A patio door's frame needs a seal along its sill and along its head, where the shut leaf faces the frame across a 4 mm gap. The seal is held in a T-slot with a 2.6 mm neck, 1.6 mm long, and a 5.2 x 2.4 mm undercut. The slot's centre runs 52 mm from the frame's outer edge, and the leaf's edge lies at 47 mm, so wind and rain arrive from that side. Play and bow can move the leaf a millimetre or two, and contact must hold without making the door hard to shut. The frame is 2426 mm wide with 45 degree corners. Outdoor use; 4,000 a year.

Contact over a varying gap at low force calls for a lip that bends, not a bulb that is crushed. EPDM stands the weather, and one extruded section, cut to the frame's mitres, does the job.

The foot is 5 mm wide and 2.2 mm thick on a 2.4 mm neck, so it slides into the slot from the end with 0.2 mm of play. Outside the slot, a 1.6 mm base lies on the frame. The lip rises from it to 7 mm above the frame's face, so a leaf at 4 mm bends it by 3 mm and it can follow the leaf as it moves away. The lip thins from about 1.2 mm at its root to 0.7 mm at its tip, which keeps it soft.

It leans toward the leaf's edge. Wind coming round that edge gets behind the lip and presses it against the leaf.

CAD program (FreeCAD, mm):

```python
"""Long seal."""

import FreeCAD as App
import Part
from FreeCAD import Vector

FRAME_W = 2426
FRAME_D = 89
LEAF_T = 64
LEAF_Y = FRAME_D - LEAF_T
UPSTAND = 21
SEAL_BASE = UPSTAND + 1.6
SEAL_TIP = LEAF_Y + 3
SEAL_X = 52


def seal_section(x=SEAL_X, lean=1, z=0):
    """A lip that follows the leaf for 3 mm. x is the slot's centre, from the frame's outer edge; the frame's face lies at y = UPSTAND, the shut leaf's at LEAF_Y. A lean of -1 turns the lip the other way."""
    lip = [
        (-2.5, UPSTAND), (4.5, UPSTAND), (4.5, SEAL_BASE), (-1, SEAL_TIP), (-1.5, SEAL_TIP - 0.5), (2.8, SEAL_BASE), (-2.5, SEAL_BASE)]
    foot = [
        (-1.2, UPSTAND), (-1.2, UPSTAND - 1.6), (-2.5, UPSTAND - 1.6), (-2.5, UPSTAND - 3.8),
        (2.5, UPSTAND - 3.8), (2.5, UPSTAND - 1.6), (1.2, UPSTAND - 1.6), (1.2, UPSTAND)]
    points = [Vector(x + lean * u, y, z) for u, y in lip[:1] + foot + lip[1:]]
    return Part.Face(Part.makePolygon(points + points[:1]))


length = FRAME_W
section = seal_section(z=-length / 2)

# The mitred ends run at 45 degrees from the full length at x = 0
mitred = Part.Face(Part.makePolygon([
    Vector(0, 0, -length / 2),
    Vector(FRAME_D, 0, -length / 2 + FRAME_D),
    Vector(FRAME_D, 0, length / 2 - FRAME_D),
    Vector(0, 0, length / 2),
    Vector(0, 0, -length / 2),
])).extrude(Vector(0, FRAME_D, 0))

result = section.extrude(Vector(0, 0, length)).common(mitred)
Part.show(result)
```
